At the tip of a robot's wrist this part swings about a level axis and carries the tool's own drive; the datum is the wrist centre, with the tool pointing down. It must pass round a fixed head 98 mm in diameter and 38 mm to each side. On the near side it surrounds a reducer of 85 mm with a 100 mm shaft seal, and is driven through a cover at 88 mm (66 mm spigot, twelve M4 on 80); below, a 70 mm reducer seats at 103 mm (twelve M3 on 62) and a ring closes it at 125 mm (fifteen M3 on 79, none toward the far side); on the far side a belt case meets it at 41 mm, and a cross shaft in 22 mm bearings lies 84 mm below the axis. The tool brings 48 N m at rest and 137 N m at peak, the gears run in oil, low weight counts, and 1,000 are needed a year.

A fork in one piece couldn't be put over the head. I therefore cast only the near cheek and the nose as one L-shaped piece and leave the far side open, with a flat face for the belt case. The piece then slides on from the side.

It is A356, sand cast with cores for the reducer's room and for the nose, and milled from four sides, so that the seats for seal, cover, tool reducer and cross shaft are cut in one piece.

The cheek is a disc of 65 mm radius, which leaves 15 mm round the seal. Its outer face slopes in toward the nose to save metal. The bridge to the nose starts 52 mm from the axis, 3 mm clear of the head. Round the tool's reducer the wall is about 10 mm at the flanks and 6 mm at the far side. An oil plug and two milled seats for zeroing gauges lie on the outside.

The part in CadQuery (millimetres):

```python
"""Swing housing."""

import math
import cadquery as cq

POSE = {"a1": 36, "a2": -71, "a3": 74, "a4": 0, "a5": 87, "a6": -35}
CENTRE = (0, 0)
DRAFT, STOCK, LEAD = math.tan(math.radians(1.5)), 3, 0.5  # castings' slope and machining stock; lead-in chamfer
BOND = 0.02
PITCH = {3: 0.5, 4: 0.7, 5: 0.8, 6: 1, 8: 1.25, 10: 1.5, 12: 1.75, 16: 2, 20: 2.5}
TIP = math.tan(math.radians(20))
WAYS = {"+X": (1, 0, 0), "-X": (-1, 0, 0), "+Y": (0, 1, 0), "-Y": (0, -1, 0), "+Z": (0, 0, 1), "-Z": (0, 0, -1)}
FLAT_R = 6  # corners of a milled flat


def spot(way, at=CENTRE, level=0):
    """A place whose z points along way."""
    origin = {"X": (level, *at), "Y": (at[0], level, at[1]), "Z": (*at, level)}[way[-1]]
    return cq.Plane(origin, WAYS["+Y" if way[1] == "X" else "+X"], WAYS[way])


def polar(r, angle, at=CENTRE):
    return at[0] + r * math.cos(math.radians(angle)), at[1] + r * math.sin(math.radians(angle))


def circle(pcd, count, at=CENTRE, start=None):
    """A bolt circle; it straddles the first axis unless start is given."""
    return [polar(pcd / 2, (180 / count if start is None else start) + 360 * k / count, at) for k in range(count)]


def revolved(profile):
    """A body of revolution from (diameter, level) corners."""
    corners = [(d / 2, level) for d, level in profile]
    return cq.Workplane("XZ").polyline(corners).close().revolve(360, (0, 0, 0), (0, 1, 0)).val()


def rounded(a, b, r, turn=0):
    return cq.Sketch().rect(a, b, turn).vertices().fillet(r)


def flat(way, at, size, top, floor, turn=0):
    return cq.Workplane(spot(way, at, floor)).placeSketch(rounded(*size, FLAT_R, turn)).extrude(abs(top - floor) + 1)


def seat(way, at, d, top, floor, fit=False):
    deep = abs(top - floor)
    mouth = [(d + 2 * LEAD, deep + 1), (d + 2 * LEAD, deep), (d, deep - LEAD)] if fit else [(d, deep + 1)]
    solid = revolved([(0, deep + 1), *mouth, (d, 0), (0, 0)])
    return cq.Workplane(obj=solid.moved(spot(way, at, floor).location))


def holes(way, points, d, top, depth, drill=None, deep=None, sink=None):
    """Holes of diameter d to depth; the drill's diameter goes on to deep."""
    drill, deep = drill or d, deep or depth
    profile = [(sink[0], 2), (sink[0], -sink[1]), (d, -sink[1])] if sink else [(d, 2)]
    profile += [(d, -depth), (drill, -depth), (drill, -deep), (0, -deep - TIP * drill)]
    hole = revolved([(0, 2), *dict.fromkeys(profile)])
    return cq.Workplane().newObject([hole.moved(spot(way, p, top).location) for p in points])


def tapped(way, points, d, top, depth, through=False, pitch=None):
    pitch = pitch or PITCH[d]
    wide = depth + 0.5 * through
    return holes(way, points, d, top, wide, round(d - pitch + 0.001, 1), wide if through else depth + 2 * pitch)


def reamed(way, points, d, top, depth):
    return holes(way, points, d, top, depth, round(d - 0.2, 1), depth + 1)


def hull(circles, level, less=0):
    """The outline round circles (x, z, radius), listed anticlockwise."""
    rings = [(a, b, r - less) for a, b, r in circles]
    pairs = list(zip(rings, rings[1:] + rings[:1]))
    leave = [math.degrees(math.atan2(q[1] - p[1], q[0] - p[0]) - math.acos((p[2] - q[2]) / math.dist(p[:2], q[:2]))) for p, q in pairs]

    def on(ring, angle):
        return polar(ring[2], angle, ring[:2])

    outline = cq.Workplane("XZ", origin=(0, level, 0)).moveTo(*on(rings[0], leave[-1]))
    for k, (ring, following) in enumerate(pairs):
        middle = leave[k - 1] + (leave[k] - leave[k - 1]) % 360 / 2
        outline = outline.threePointArc(on(ring, middle), on(ring, leave[k])).lineTo(*on(following, leave[k]))
    return outline.close().val()


def pad(circles, base, top):
    """A cast pad that narrows from base to top."""
    return cq.Workplane(obj=cq.Solid.makeLoft([hull(circles, base), hull(circles, top, DRAFT * abs(top - base))], True))


PITCH_GEAR_OD, PITCH_GEAR_LENGTH = 85, 46
FLANGE_GEAR_OD, FLANGE_GEAR_PCD, FLANGE_GEAR_COUNT = 70, 62, 12
BELT_CENTRES = 84
GAUGE_L = 60
GAUGE_W = 16
GAUGE_PITCH = 46
GAUGE_D = 10


def gauge_seat(way, at, top, floor, turn=0, port=0):
    """The flat and threads under a gauge holder, and the port for its cartridge."""
    cuts = [flat(way, at, (GAUGE_L + 6, GAUGE_W + 6), top, floor, turn), tapped(way, circle(GAUGE_PITCH, 2, at, turn), 4, floor, 7.5)]
    if port:
        cuts.append(holes(way, [at], GAUGE_D + 0.5, floor, port + 0.5))
    return cuts


CROSS_BEARINGS = (22, 35)
GEAR5_Y = -32
CHEEK_Y = 41
CHEEK_SEAL = (PITCH_GEAR_OD, 100, 9)
CHEEK_R = 65
CHEEK_OUT = -88
SWING_END = -125
CROSS_AT = (0, -BELT_CENTRES)
GEAR6_Z = -103
GEAR5_OUT = GEAR5_Y - PITCH_GEAR_LENGTH
CHEEK = [(0, 0, CHEEK_R), (-53, 20, 13), (-53, -20, 13), (-32, -116, 13), (32, -116, 13)]
BRIDGE = [(*CROSS_AT, 32), (-33, -101, 13), (-37, -121, 8), (37, -121, 8), (33, -101, 13)]
CHEEK_SLOPE = ((-90, -62), (-52, -129))  # (y, z) at both ends of the face that falls toward the nose
COVER_PCD = 80
COVER_PILOT = 66
NOSE_PCD = 79
CASE_SCREWS_AT, CASE_DOWELS = [(-21, -72), (21, -72), (-24, -95), (24, -95)], [(0, -62)]
PITCH_GAUGE, PITCH_GAUGE_X, FLANGE_GAUGE, FLANGE_GAUGE_Y, SWING_PLUG = (-60, 0), -63, (0, -100), -61, (-14, -72)
NOSE_SCREWS = circle(NOSE_PCD, 16, start=90)[1:]
SWING_HOUSING_CUTS = [
    flat("+Y", (0, -90), (104, 90), CHEEK_Y + STOCK, CHEEK_Y),
    seat("+Y", CROSS_AT, 19, CHEEK_Y, 12),
    seat("+Y", CROSS_AT, 22 + BOND, CHEEK_Y, CROSS_BEARINGS[0], fit=True),
    seat("+Y", CENTRE, CHEEK_SEAL[1], -CHEEK_Y, -CHEEK_Y - CHEEK_SEAL[2] - 1, fit=True),
    tapped("+Y", CASE_SCREWS_AT, 5, CHEEK_Y, 9.5),
    reamed("+Y", CASE_DOWELS, 6, CHEEK_Y, 9),
    seat("-Y", CENTRE, 95, CHEEK_OUT - 2, CHEEK_OUT),
    seat("-Y", CENTRE, COVER_PILOT, CHEEK_OUT, GEAR5_OUT + 2, fit=True),
    tapped("-Y", circle(COVER_PCD, 12, start=105 - POSE["a5"]), 4, CHEEK_OUT, 11, through=True),
    *gauge_seat("-Y", FLANGE_GAUGE, -79, FLANGE_GAUGE_Y),
    seat("-Y", SWING_PLUG, 18, -90, -76),
    tapped("-Y", [SWING_PLUG], 10, -76, 10, pitch=1),
    holes("-Y", [SWING_PLUG], 7, -76, 68.5),
    holes("-Y", [FLANGE_GAUGE], 7, FLANGE_GAUGE_Y, 44.5, sink=(GAUGE_D + 0.5, 14)),
    flat("-Z", (0, -6), (104, 112), SWING_END - 4, SWING_END),
    seat("-Z", CENTRE, FLANGE_GEAR_OD, SWING_END, GEAR6_Z, fit=True),
    seat("-Z", CENTRE, 38, GEAR6_Z, -68),
    tapped("-Z", circle(FLANGE_GEAR_PCD, FLANGE_GEAR_COUNT), 3, GEAR6_Z, 7),
    tapped("-Z", NOSE_SCREWS, 3, SWING_END, 7),
    *gauge_seat("-X", PITCH_GAUGE, PITCH_GAUGE_X - 4, PITCH_GAUGE_X, 90, 20),
]


def swing_housing_casting():
    (y0, z0), (y1, z1) = CHEEK_SLOPE
    slope = (
        cq.Workplane("YZ")
        .polyline([(2 * y0 - y1, 2 * z0 - z1), (2 * y0 - y1, 2 * z1 - z0), (2 * y1 - y0, 2 * z1 - z0)])
        .close()
        .extrude(80, both=True)
    )
    return (
        pad(CHEEK, -CHEEK_Y, y0)
        .cut(slope)
        .faces()
        .filter(lambda f: f.normalAt().y < -0.5)
        .edges()
        .filter(lambda e: abs(e.Center().z - z0) > 0.01)
        .fillet(7)
        .union(pad(BRIDGE, -CHEEK_Y, CHEEK_Y + STOCK))
    )


def swing_housing_cores():
    """The room for the pitch reducer; and the nose's bore with the room for its gears."""
    room, floor = PITCH_GEAR_OD + 4, GEAR5_OUT + 1
    profile = [(0, -120), (57, -120), (60, floor), (room, floor), (room + 2, -CHEEK_Y), (60, -CHEEK_Y), (58, -10), (0, -10)]
    cheek = (
        cq.Workplane("XY")
        .polyline([(d / 2, y) for d, y in profile])
        .close()
        .revolve(360, (0, 0, 0), (0, 1, 0))
        .edges("%CIRCLE")
        .filter(lambda e: abs(e.radius() - room / 2) < 0.01)
        .fillet(2)
    )
    nose = (
        cq.Workplane("XY", origin=(0, 0, SWING_END - 10))
        .circle(FLANGE_GEAR_OD / 2 - STOCK)
        .extrude(GEAR6_Z - STOCK - SWING_END + 10)
        .union(cq.Workplane("XY", origin=(0, 0, SWING_END - 10)).circle(16).extrude(-80 - SWING_END + 10))
        .union(cq.Workplane("XZ", origin=(0, 12, -76)).placeSketch(rounded(38, 24, 10)).extrude(70))
    )
    return cheek, nose


swing = swing_housing_casting()
for core in swing_housing_cores():
    swing = swing.cut(core)
for cut in SWING_HOUSING_CUTS:
    swing = swing.cut(cut, clean=False)

result = swing
```
